This housing section of a small steering servo carries the motor, angle sensor and gear pin. Datum: centre of its lower joint face, x along the body, z up, in mm.

- Motor: axis x −6.3, seat z 9.7. Can 10 round, 8 over flats facing x, 12 long; nose 3.6 × 0.8.
- Sensor: axis x 5.5, seat z 9.2. Body 9 wide, 3.4 high, flat at the back (x 1.0) and round at the front (R 4.5); nose 3.0; two hooks 2 wide, from y ±4.0 to ±4.5, catch at z 10.6.
- Gear pin 1.2: axis x −0.5, foot at z 8.4.
- Each axis within a 0.04 zone, also in the damp.
- Wheel on the pin: 9.88 across, underside z 10.9.
- Gear on the sensor's axis: underside z 12.05; pushes down with 50 N.
- Side loads: 28 N at the sensor's nose, 15 N at the pin.
- Upper housing, 21.2 × 10.2 inside, joins at z 10.6. Four M1.2 screws pass at (±10, ±4.5).
- Lower cover joins at z 0. Its two tongues, from x −5 to 8 and y ±5.1 to ±5.5, rise to z 0.7.
- Passes a 23.5 × 12.7 window.
- −10 to 50 °C; 100,000 a year.

Three axes have to stay in place in the damp, which rules out nylon. I injection mould the section in glass-filled PBT, 23 × 12 mm with 0.9 mm walls. To hold the 0.04 mm zone, the three seats are moulded undersize and reamed in one jig, to 3.58, 1.19 and 2.98 mm for light presses.

The deck is 0.9 mm thick at the motor. A 0.5 mm pad makes it 1.4 mm over the sensor, which suits the hooks and spreads 28 N over 3.0 × 1.2 mm clear of the nose's chamfer, about 8 MPa. Six crush ribs, standing 0.04 mm into the sensor's body, stop it turning and rocking. A cross wall beside the motor's flat leaves 0.1 mm for glue.

The pin stands in a blind socket 2.4 mm deep. A collar rises to z 12.0 to take the 50 N from the gear above. It is cut away on one side, because the wheel on the pin sweeps through there.

The part in build123d (millimetres):

```python
"""Middle case."""

from collections import namedtuple
from math import atan2, cos, degrees, sin
from build123d import *

LENGTH, WIDTH = 23, 12
WALL = 0.9
DRAFT = 0.5
COVER_H, MIDDLE_H, TOP_H, TOWER_H = 5.3, 10.6, 7, 3.9
CORNER_R = 0.8
FIT = 0.05  # play a side where the case parts locate each other
LEAD_IN = 0.3
TONGUE_X, TONGUE_L, TONGUE_T, TONGUE_H = 1.5, 13, 0.4, 0.7
LIP_T, LIP_H, LIP_END, LIP_SIDES = 0.75, 0.8, 5.2, ((-6.1, 4), (7.5, 1.2))  # side lips as (x, length)
RIB_T, ROOM_R, FLOOR_R = 0.75, 0.45, 0.25
CROSS_WALL_H, MOTOR_ROOM_D, GLUE_GAP = 6, 10.4, 0.1  # the draft leaves 0.11 round the can at the deck
POT_PAD, CRADLE_H, CRADLE_REACH, CRUSH = 0.5, 2.8, 1.2, 0.04  # the potentiometer's seat: a pad under the deck and six crush ribs
CRADLE_X, CRADLE_Y = 2.7, 2.8
COLLAR_BORE_D, COLLAR_D, COLLAR_GAP = 3.3, 4.9, 0.25
SCREW_X, SCREW_Y = 10, 4.5
SCREW_CLEAR_D = 1.3
CHANNEL_W = 1.5
COLUMN_R = 1.45
Gear = namedtuple("Gear", "module teeth shift backlash width addendum dedendum", defaults=(1, 1.25))
SHIFT = 0.4
BACKLASH = 0.04
LONG, DEEP = 1.1, 1.35  # the two fine stages have longer wheel teeth, and deeper pinion roots to clear them
MOTOR_PINION, WHEEL_A = Gear(0.2, 10, SHIFT, 0, 1.5, dedendum=DEEP), Gear(0.2, 48, -SHIFT, BACKLASH, 0.8, addendum=LONG)
WHEEL_B = Gear(0.2, 48, -SHIFT, BACKLASH, 1, addendum=LONG)
PINION_B = Gear(0.25, 10, SHIFT, 0, 2)
PINION_C, OUTPUT_WHEEL = Gear(0.3, 9, SHIFT, 0, 3.2), Gear(0.3, 31, -SHIFT, BACKLASH, 2.4)
PIN_PRESS = 0.01
NOSE_PRESS = 0.02
END_PLAY = 0.1
THRUST_PLAY = 0.05
TAPER = 0.1
PIN_D, PIN_L, PIN_BOSS_D, THRUST_D, THRUST_H = 1.2, 12, 2.7, 2.4, 0.2
OUTPUT_X = 5.5
BUSH_L = 2
BUSH_LIP = 0.5
HUB_H = 1.2
MOTOR_FLATS = 8
MOTOR_NOSE_D = 3.6
POT_W = 9
POT_NOSE_D = 3
HOOK_W = 2
HOOK_T = 0.5
HOOK_SLIT = 0.5


def pitch_d(gear):
    return gear.module * gear.teeth


def tip_d(gear):
    return gear.module * (gear.teeth + 2 * (gear.shift + gear.addendum))


PIN_X = OUTPUT_X - (pitch_d(PINION_C) + pitch_d(OUTPUT_WHEEL)) / 2
MOTOR_X = PIN_X - (pitch_d(MOTOR_PINION) + pitch_d(WHEEL_A)) / 2
CROSS_WALL_X = MOTOR_X + MOTOR_FLATS / 2 + GLUE_GAP + WALL / 2
ROOM_L, ROOM_W = LENGTH - 2 * WALL, WIDTH - 2 * WALL
SCREWS = [(i * SCREW_X, j * SCREW_Y) for i in (-1, 1) for j in (-1, 1)]
MOTOR_END_SCREWS, LEAD_END_SCREWS = SCREWS[:2], SCREWS[2:]
SEAM_Z = COVER_H + MIDDLE_H
DECK_Z = SEAM_Z + TOP_H
ROOF_Z = DECK_Z + TOWER_H - WALL
MOTOR_Z = SEAM_Z - WALL
POT_Z = MOTOR_Z - POT_PAD
PIN_Z = ROOF_Z - 2 * END_PLAY - PIN_L
BUSH_Z = DECK_Z + TOWER_H - BUSH_LIP - BUSH_L
OUTPUT_Z = BUSH_Z - END_PLAY - HUB_H - OUTPUT_WHEEL.width
GEAR_B_Z = OUTPUT_Z - THRUST_PLAY - THRUST_H - PINION_B.width - WHEEL_B.width
MOTOR_SEAT_D = MOTOR_NOSE_D - NOSE_PRESS
POT_SEAT_D = POT_NOSE_D - NOSE_PRESS
PIN_SEAT_D = PIN_D - PIN_PRESS
UP = (Align.CENTER, Align.CENTER, Align.MIN)
DOWN = (Align.CENTER, Align.CENTER, Align.MAX)


def level(z):
    return Plane.XY.offset(z)


def polar(r, angle):
    return r * cos(angle), r * sin(angle)


def top_edges(shape):
    return shape.faces().sort_by(Axis.Z)[-1].outer_wire().edges()


def lower_room():
    """The room for motor and potentiometer at the lower seam. It follows the motor at one end, where two screws lie in open channels, and passes the other two."""
    with BuildSketch() as room:
        with Locations((MOTOR_X, 0)):
            Circle(MOTOR_ROOM_D / 2)
            Rectangle(LENGTH, ROOM_W, align=(Align.MIN, Align.CENTER))
        Rectangle(ROOM_L, WIDTH, mode=Mode.INTERSECT)
        with Locations(*LEAD_END_SCREWS):
            Circle(COLUMN_R, mode=Mode.SUBTRACT)
        fillet([v for v in room.vertices() if v.X > 0], ROOM_R)
        for x, y in MOTOR_END_SCREWS:
            SlotCenterPoint(((x + MOTOR_X) / 2, y / 2), (x, y), CHANNEL_W)
    return room.sketch


def pocket(plan, depth):
    """A moulded room from z = 0 up, with draft and a rounded floor."""
    with BuildPart() as room:
        extrude(plan, amount=depth, taper=DRAFT)
        fillet(top_edges(room), FLOOR_R)
    return room.part


def lips():
    """Lips on the middle case that centre the top case; they leave out the wheels, hooks and screws."""
    with BuildPart() as rim:
        Box(ROOM_L - 2 * FIT, ROOM_W - 2 * FIT, LIP_H, align=UP)
        chamfer(top_edges(rim), LEAD_IN)
        Box(ROOM_L - 2 * (FIT + LIP_T), ROOM_W - 2 * (FIT + LIP_T), LIP_H, align=UP, mode=Mode.SUBTRACT)
        with BuildSketch():
            Rectangle(LENGTH, LIP_END)
            for x, length in LIP_SIDES:
                with Locations((x, 0)):
                    Rectangle(length, WIDTH)
        extrude(amount=LIP_H, mode=Mode.INTERSECT)
    return rim.part


def deck_openings(seat_stock):
    """Seats for the noses of motor and potentiometer, windows for the potentiometer's hooks, and holes over the screws' channels."""
    with BuildSketch() as openings:
        with Locations((MOTOR_X, 0)):
            Circle((MOTOR_SEAT_D - seat_stock) / 2)
        with Locations((OUTPUT_X, 0)):
            Circle((POT_SEAT_D - seat_stock) / 2)
            with GridLocations(0, POT_W - HOOK_T - HOOK_SLIT, 1, 2):
                Rectangle(HOOK_W + 2 * FIT, HOOK_T + HOOK_SLIT + 2 * FIT)
        with Locations(*MOTOR_END_SCREWS):
            Circle(SCREW_CLEAR_D / 2)
    return openings.sketch


def crush_rib(reach):
    """A rib that hangs from z = 0 and runs along +X; its round crest stands CRUSH into what passes at x = 0."""
    with BuildPart() as rib:
        with BuildSketch():
            with Locations((reach / 2 - CRUSH, 0)):
                SlotOverall(reach, RIB_T)
        extrude(amount=-CRADLE_H)
        chamfer(rib.faces().sort_by(Axis.Z)[0].edges(), FLOOR_R)
    return rib.part


def cradle():
    """Six ribs that grip the potentiometer's body against turning and rocking: on its flat sides, on its back, and on its round from the screws' columns."""
    back = OUTPUT_X - POT_W / 2
    short, long = crush_rib(CRADLE_REACH), crush_rib(back - CROSS_WALL_X + RIB_T / 3)
    with BuildPart() as ribs:
        for side in (-1, 1):
            column = atan2(side * SCREW_Y, SCREW_X - OUTPUT_X)
            with Locations(Location((CRADLE_X, side * POT_W / 2), side * 90), Pos(OUTPUT_X, 0) * Location(polar(POT_W / 2, column), degrees(column))):
                add(short)
            with Locations(Location((back, side * CRADLE_Y), 180)):
                add(long)
    return ribs.part


seat_stock = 0

deck, pad = MOTOR_Z - COVER_H, POT_Z - COVER_H
room, rim, openings, ribs = pocket(lower_room(), deck), lips(), deck_openings(seat_stock), cradle()
with BuildPart() as middle:
    with BuildSketch():
        RectangleRounded(LENGTH, WIDTH, CORNER_R)
    extrude(amount=MIDDLE_H, taper=DRAFT)
    add(room, mode=Mode.SUBTRACT)
    with Locations((TONGUE_X, 0)):  # rebates for the cover's tongues
        Box(TONGUE_L + 2 * FIT, ROOM_W + 2 * (TONGUE_T + FIT), TONGUE_H + 0.1, align=UP, mode=Mode.SUBTRACT)
    with BuildSketch(level(deck)):  # cross wall to which the motor's flat is glued
        with Locations((CROSS_WALL_X, 0)):
            Rectangle(WALL, ROOM_W + WALL / 2)
    extrude(amount=-CROSS_WALL_H, taper=DRAFT)
    with Locations((CROSS_WALL_X, 0, pad)):  # pad on which the potentiometer seats
        Box(ROOM_L / 2 - CROSS_WALL_X, ROOM_W, POT_PAD, align=(Align.MIN, Align.CENTER, Align.MIN))
    with Locations((0, 0, pad)):
        add(ribs)
    with Locations((PIN_X, 0, deck)):  # lower socket of the gear pin
        Cylinder(PIN_BOSS_D / 2, MOTOR_Z - PIN_Z + WALL, align=DOWN)
    with Locations((PIN_X, 0, MIDDLE_H)):
        Cylinder(THRUST_D / 2, THRUST_H, align=UP)
    with Locations((PIN_X, 0, MIDDLE_H + THRUST_H)):
        CounterSinkHole((PIN_SEAT_D - seat_stock) / 2, PIN_D / 2 + TAPER, SEAM_Z + THRUST_H - PIN_Z, 40)
    with BuildSketch(level(MIDDLE_H)):  # collar under gear B, the gear on the sensor's axis, which comes down on it after 0.05; open toward gear A, the wheel on the pin
        with Locations((OUTPUT_X, 0)):
            Circle(COLLAR_D / 2)
            Circle(COLLAR_BORE_D / 2, mode=Mode.SUBTRACT)
        with Locations((PIN_X, 0)):
            Circle(tip_d(WHEEL_A) / 2 + COLLAR_GAP, mode=Mode.SUBTRACT)
    extrude(amount=GEAR_B_Z - THRUST_PLAY - SEAM_Z)
    with BuildSketch(level(pad)):
        add(openings)
    extrude(amount=MIDDLE_H - pad, mode=Mode.SUBTRACT)
    with Locations((0, 0, MIDDLE_H)):
        add(rim)
    with BuildSketch(level(MIDDLE_H / 2)) as waists:  # screw holes, cored from both sides
        with Locations(*LEAD_END_SCREWS):
            Circle(SCREW_CLEAR_D / 2)
    extrude(waists.sketch, amount=MIDDLE_H / 2, both=True, taper=-DRAFT, mode=Mode.SUBTRACT)

result = middle.part
```
